A fruit-carrying robot needs a crosspiece at the front of its welded steel frame, 50 a year. It fits between two side rails, 30 mm high, whose inner faces are 470 mm apart. Measured from its middle, it holds two press-in plastic bushes for the bumper's rods at 122 mm to each side, at mid-height. Each bush is 20 mm in diameter, with a flange in front and a circlip groove that starts 30.5 mm behind the flange. Two lugs are welded to its rear face, 86 to 91 mm from the middle, and each brings up to 1,140 N up or down. A hard push on the bumper adds up to 1,230 N rearward, all of it at one bush if it comes straight ahead of that bush. It works outdoors in wet grass.

The bush sets the depth: its circlip sits 30.5 mm behind the flange, so a 30 mm member is held with 0.5 mm to spare. That also matches the rails' height. Square S235 tube, 30 x 30 x 2, sawn to 470 mm, welds straight between them.

The weakest section is at the 20 mm bush holes, which take most of the front and rear walls. Taking the ends as simply supported, the nearer one bears 1,230 × 357 / 470 = 934 N of the bumper's push. That gives 934 N × 113 mm = 106 N m at the hole, about 137 N/mm². The lugs give 1,140 × 113 = 129 N m in the upright plane, about 79. Even together they make 216 N/mm², against a yield of 235.

The holes go through both walls, so each bush bears front and rear. They are cut after the frame is welded, both in one set-up, because welding would pull finished holes out of line and the rods would bind.

CAD program (build123d, mm):

```python
"""Front member."""

from build123d import *

ROD_X = 122
BUSH_D = 20
TUBE = 30
TUBE_WALL = 2
RAIL_X = 250
SIDES = (1, -1)
RAIL_IN = RAIL_X - TUBE / 2
REAR = (0, 1, 0)
ON_FLOOR = (Align.CENTER, Align.CENTER, Align.MIN)
CUT = Mode.SUBTRACT


def bore(d, depth, *places):
    """Holes that start at these places and run along their z."""
    with Locations(*places):
        Cylinder(d / 2, depth, align=ON_FLOOR, mode=CUT)


def box_section(size, wall, plane):
    with BuildSketch(plane) as sketch:
        RectangleRounded(size, size, 2 * wall)
        RectangleRounded(size - 2 * wall, size - 2 * wall, wall, mode=CUT)
    return sketch.sketch


def drill(holes):
    """Drills holes (point, way, diameter, depth, countersink or 0)."""
    for point, way, d, depth, sink in holes:
        place = Plane(Vector(point), z_dir=way).location
        bore(d, depth + 2, place * Pos(0, 0, -2))
        if sink:
            with Locations(place):
                Cone(sink / 2, 0, sink / 2, align=ON_FLOOR, mode=CUT)


def square_tube(size, wall, length, holes=()):
    """A sawn tube along x, about its middle."""
    with BuildPart() as tube:
        extrude(box_section(size, wall, Plane.YZ), length / 2, both=True)
        drill(holes)
    return tube.part


ROD_HOLES = [((side * ROD_X, -TUBE / 2, 0), REAR, BUSH_D, TUBE + 1, 0) for side in SIDES]
FRONT_MEMBER = TUBE, TUBE_WALL, 2 * RAIL_IN, ROD_HOLES

result = square_tube(*FRONT_MEMBER)
```
